Carrier for the works of a battery automaton. Datum: middle of its underside; x across, y to the head end, z up.

- Room: 73 x 108 mm between the box walls, 55 mm high. A screw through each end wall, at x = 0, z = 18, holds it.
- Gearmotor 12 x 10 x 24 mm, axis along y at x = -8, z = 13, front at y = 0.5. A saddle clamps it from below with 2.5 mm screws at (-19.5, 8.5) and (3.5, 8.5). Stall torque 75 mN·m.
- Its 20 mm crank and rods work between y = -18.5 and the motor, rising out of the top at x = -8.
- Cell tray 13 x 52 x 12 mm, along y at (16.5, -14), two 2.5 mm screws at y = -26 and -2.
- Two sockets, 10 x 6 x 4.8 mm, along x from x = 9, at y = 20 and 28.5. A plug and leads come down from above near (-17, 35).
- Below: a wooden floor, joined for good, which houses the block 1 mm deep, and in its 55 x 97 mm opening a hatch with M3 screws at (17, 42) and (-17, -42).
- Lifting load 3.4 N. 600 a year.

All the works must be reachable through a hatch, so every bay opens downward. Walnut glues well to a wooden floor and takes wood screws, and routing needs no tooling at 600 a year.

The block is 64 x 107.8 x 28 mm, which slides between the end walls with 0.2 mm to spare. The drive bay is 15.5 mm deep. A groove in its ceiling, 12.3 mm wide and 2.5 mm deep, lines up the motor, and the saddle presses it home. The cell bay is 12.5 mm deep, just over the height of the tray. Two seats 1 mm deep place the sockets.

Two windows go right through: 26 x 22 mm for crank and rods, and 16 x 20 mm for the switch's plug and leads, which keeps them away from the crank. The bays and windows have 5.5 mm corner radii, so a stout cutter can clear them.

Each end has a 1.8 mm pilot, 16 mm deep, because those two screws carry the works whenever the box is lifted.

The part in CadQuery (millimetres):

```python
"""Motor block. Its origin lies on its underside, in the middle of the box.

CRANK_Z, CEILING_Z and END_SCREW_Z count from the underside of the box, which lies BED_Z (5 mm) lower.
"""

import cadquery as cq

BOX_L = 120
PANEL = 6
GLUE_PLAY = 0.2
LEAD_IN = 0.3
BOTTOM_PLAY = 0.2  # the block slides in dry between the end walls
SCREW_PILOT = 1.8
SCREW_PILOT_DEPTH = 9.5
END_SCREW_Z = 23
END_PILOT_DEPTH = 16
TUBE_X, TUBE_Y = -8, -8
CRANK_Z = 18
ROD_BEND_R = 2
END_PLAY, FOOT_PLAY = 0.15, 0.5  # the hub slides on the shaft to set it
CONROD_Y = TUBE_Y - ROD_BEND_R - FOOT_PLAY - END_PLAY  # its face toward the crank
PIN_COLLAR_L = 1
DISC_Y = CONROD_Y + END_PLAY + PIN_COLLAR_L
MOTOR_W, MOTOR_H, MOTOR_GEARS, MOTOR_CAN = 12, 10, 9, 15  # N20 gearmotor
SHAFT_L = 10
MOTOR_Y = DISC_Y + SHAFT_L
MOTOR_END_Y = MOTOR_Y + MOTOR_GEARS + MOTOR_CAN
SADDLE_L = 16
SADDLE_SCREW_X = 11.5
SADDLE_PILOT_DEPTH = 7.5
BED_W, BED_H, BED_R, BED_HOUSING, BED_LEAD_IN = 64, 28, 4, 1, 1
BED_L, BED_Z = BOX_L - 2 * PANEL - BOTTOM_PLAY, PANEL - BED_HOUSING
POCKET_R = 5.5
GROOVE_W, GROOVE_L, GROOVE_DEPTH = MOTOR_W + 0.3, 40, 2.5  # the motor lies in it
GROOVE_Y = (MOTOR_Y + MOTOR_END_Y) / 2
CEILING_Z = CRANK_Z + MOTOR_H / 2 - GROOVE_DEPTH
DRIVE_BAY, DRIVE_BAY_DEPTH = (TUBE_X, 7.5, 34, 59), CEILING_Z - BED_Z
CELL_BAY, CELL_BAY_DEPTH = (16, -6, 18, 78), 12.5
CRANK_WINDOW = (TUBE_X, -11, 26, 22)  # for crank, connecting rod and push rod
SWITCH_WINDOW = (-17, 35, 16, 20)  # for the switch's lead and plug
HOLDER_SCREW = 12
HOLDER_X = 16.5
HOLDER_Y = -14
SOCKET_L = 10
SOCKET_W = 6
SOCKET_SEAT, SOCKET_SEAT_R = 1, 2.1  # each lies in a groove, with its back against the groove's round end
SOCKET_X = DRIVE_BAY[0] + DRIVE_BAY[2] / 2
MOTOR_SOCKET_Y, SWITCH_SOCKET_Y = 20, 28.5
SOCKET_SEATS = [(SOCKET_X + SOCKET_L / 2, y, SOCKET_L + 2 * SOCKET_SEAT_R, SOCKET_W + GLUE_PLAY) for y in (MOTOR_SOCKET_Y, SWITCH_SOCKET_Y)]
HATCH_SCREW_X, HATCH_SCREW_Y = 17, 42
INSERT_PILOT = 4
INSERT_HOLE_DEPTH = 8
SADDLE_SCREWS = [(TUBE_X + side * SADDLE_SCREW_X, MOTOR_Y + SADDLE_L / 2) for side in (-1, 1)]
HOLDER_SCREWS = [(HOLDER_X, HOLDER_Y + side * HOLDER_SCREW) for side in (-1, 1)]
INSERTS = [(side * HATCH_SCREW_X, side * HATCH_SCREW_Y) for side in (-1, 1)]


def pocket(x, y, z, width, length, radius, depth, taper=0):
    outline = cq.Sketch().rect(width, length).vertices().fillet(radius)
    return cq.Workplane("XY", origin=(x, y, z)).placeSketch(outline).extrude(depth, taper=taper)


def holes(points, z, diameter, depth):
    return cq.Workplane("XY", origin=(0, 0, z)).pushPoints(points).circle(diameter / 2).extrude(depth)


bed = (
    cq.Workplane("XY")
    .rect(BED_W, BED_L)
    .extrude(BED_H)
    .edges("|Z")
    .fillet(BED_R)
    .edges(">Z")
    .chamfer(BED_LEAD_IN)
)
for (x, y, width, length), depth in ((DRIVE_BAY, DRIVE_BAY_DEPTH), (CELL_BAY, CELL_BAY_DEPTH), (CRANK_WINDOW, BED_H), (SWITCH_WINDOW, BED_H)):
    bed = bed.cut(pocket(x, y, 0, width, length, POCKET_R, depth))
bed = bed.edges("<Z").chamfer(LEAD_IN)
for flare, depth, taper in ((0, GROOVE_DEPTH, 0), (LEAD_IN, LEAD_IN, 45)):  # the motor's groove and its lead-in
    bed = bed.cut(pocket(TUBE_X, GROOVE_Y, DRIVE_BAY_DEPTH, GROOVE_W + 2 * flare, GROOVE_L + 2 * flare, POCKET_R + flare, depth, taper))
for x, y, width, length in SOCKET_SEATS:
    bed = bed.cut(pocket(x, y, CELL_BAY_DEPTH, width, length, SOCKET_SEAT_R, SOCKET_SEAT))
bed = (
    bed.cut(holes(INSERTS, 0, INSERT_PILOT, INSERT_HOLE_DEPTH))
    .cut(holes(HOLDER_SCREWS, CELL_BAY_DEPTH, SCREW_PILOT, SCREW_PILOT_DEPTH))
    .cut(holes(SADDLE_SCREWS, DRIVE_BAY_DEPTH, SCREW_PILOT, SADDLE_PILOT_DEPTH))
)
for end in (-1, 1):
    bed = bed.cut(
        cq.Workplane("XZ", origin=(0, end * BED_L / 2, END_SCREW_Z - BED_Z))
        .circle(SCREW_PILOT / 2)
        .extrude(end * END_PILOT_DEPTH)
    )

result = bed
```
